- Job: joins the floor of a portable plywood case to its front or back wall, and guards that bottom edge.
- Datum: the wall's outer face and the floor's underside, at mid-length.
- Wall: 9 mm thick, 397 mm long, its lower end level with the floor's underside. Rivets of 4 mm at 66.7 and 165 mm each side of the middle, 19.5 mm up.
- Floor: starts 9 mm inside the datum. Rivets of 4 mm at the middle and 100 mm each side, 19.5 mm in.
- Ends: meet the same kind of piece from the end walls, square at the corners.
- Corner caps: chromed steel, 1 mm thick, from 152 mm off the middle to each corner, 1.5 mm outside the wall and 1.5 mm below the floor. The wall's rivets at 165 mm pass through them. They are the metal link to the end walls' pieces and to the upright edges, which start 28.5 mm up.
- Room: feet start 35 mm in, vent slots 53 mm up; the ground is 12 mm below.
- Load: 250 N from the floor, half the set's weight.
- The case's metal frame must be one earthed conductor through its rivets.
- 800 a year.

An angle does both jobs: one leg lies under the floor and carries it, the other covers the wall's foot. I take 30 x 30 x 1.5 mm extruded aluminium 6063-T6. If the floor sags onto the leg's inner edge, 250 N acts 28.5 mm from the upright leg. Over 400 mm of 1.5 mm metal that is 7,100 N mm / 150 mm3, about 48 MPa, well below yield.

Both legs are 30 mm wide, so the rivets stand 21 mm from the outside corner and 9 mm from the edge. The ends are mitred at 45 degrees, so the lower legs of two neighbours meet without overlapping.

The angle is sawn, anodised and only then drilled in a jig. The 4.1 mm holes are bare inside, so the rivets at 165 mm touch metal and bond the angle to the corner caps, and through them to the rest of the frame. The other rivets only hold it to the plywood.

CAD program (FreeCAD, mm):

```python
"""Long edge.

The origin is the angle's outer corner at mid-length, 1.5 mm outside the wall's
outer face and 1.5 mm below the floor's underside; y runs inward and z up.
"""

import FreeCAD as App
import Part
from FreeCAD import Vector

CASE_W = 400
PANEL_Z = 345  # ground to the panel's face
FOOT_H = 12
EDGE, EDGE_T = 30, 1.5  # edge angles
PANEL_T = 3
WALL_TOP = PANEL_Z - PANEL_T
EDGE_Z = FOOT_H - EDGE_T
RIVET_HOLE, RIVET_IN, RIVET_END = 4.1, 21, 35  # from the outer corner
RIM_ROW, EDGE_ROW = WALL_TOP - 12, EDGE_Z + RIVET_IN
CAP_ROW, MIDDLE_ROW, BRACE_ROW = 49, 175, WALL_TOP - 31


def both_ends(length, *places):
    return [(s * (length / 2 - inset), z) for inset, z in places for s in (-1, 1)]


def edge_rivets(length):
    return both_ends(length, (RIVET_IN, MIDDLE_ROW), (length / 3, EDGE_ROW))


def corner_rivets(length):
    return both_ends(length, (RIVET_END, RIM_ROW), (RIVET_IN, BRACE_ROW), (RIVET_IN, CAP_ROW), (RIVET_END, EDGE_ROW))


def floor_rivets(length):
    return [(k * length / 4, RIVET_IN) for k in (-1, 0, 1)]


def edge_holes(length):
    return [x for x, z in edge_rivets(length) + corner_rivets(length) if z == EDGE_ROW]


def polygon_face(points):
    return Part.Face(Part.makePolygon(points + points[:1]))


def mitres(length):
    corners = [(-length / 2, 0), (length / 2, 0), (length / 2 - EDGE, EDGE), (EDGE - length / 2, EDGE)]
    return polygon_face([Vector(x, y, 0) for x, y in corners])


ANGLE_SECTION = [(0, 0), (EDGE, 0), (EDGE, EDGE_T), (EDGE_T, EDGE_T), (EDGE_T, EDGE), (0, EDGE)]
length = CASE_W

section = polygon_face([Vector(-length / 2, y, z) for y, z in ANGLE_SECTION])
piece = section.extrude(Vector(length, 0, 0)).common(mitres(length).extrude(Vector(0, 0, EDGE)))

wall_holes = [
    Part.makeCylinder(RIVET_HOLE / 2, EDGE, Vector(x, 0, RIVET_IN), Vector(0, 1, 0))
    for x in edge_holes(length)
]
floor_holes = [Part.makeCylinder(RIVET_HOLE / 2, EDGE, Vector(x, y, 0)) for x, y in floor_rivets(length)]

result = piece.cut(wall_holes + floor_holes)
Part.show(result)
```
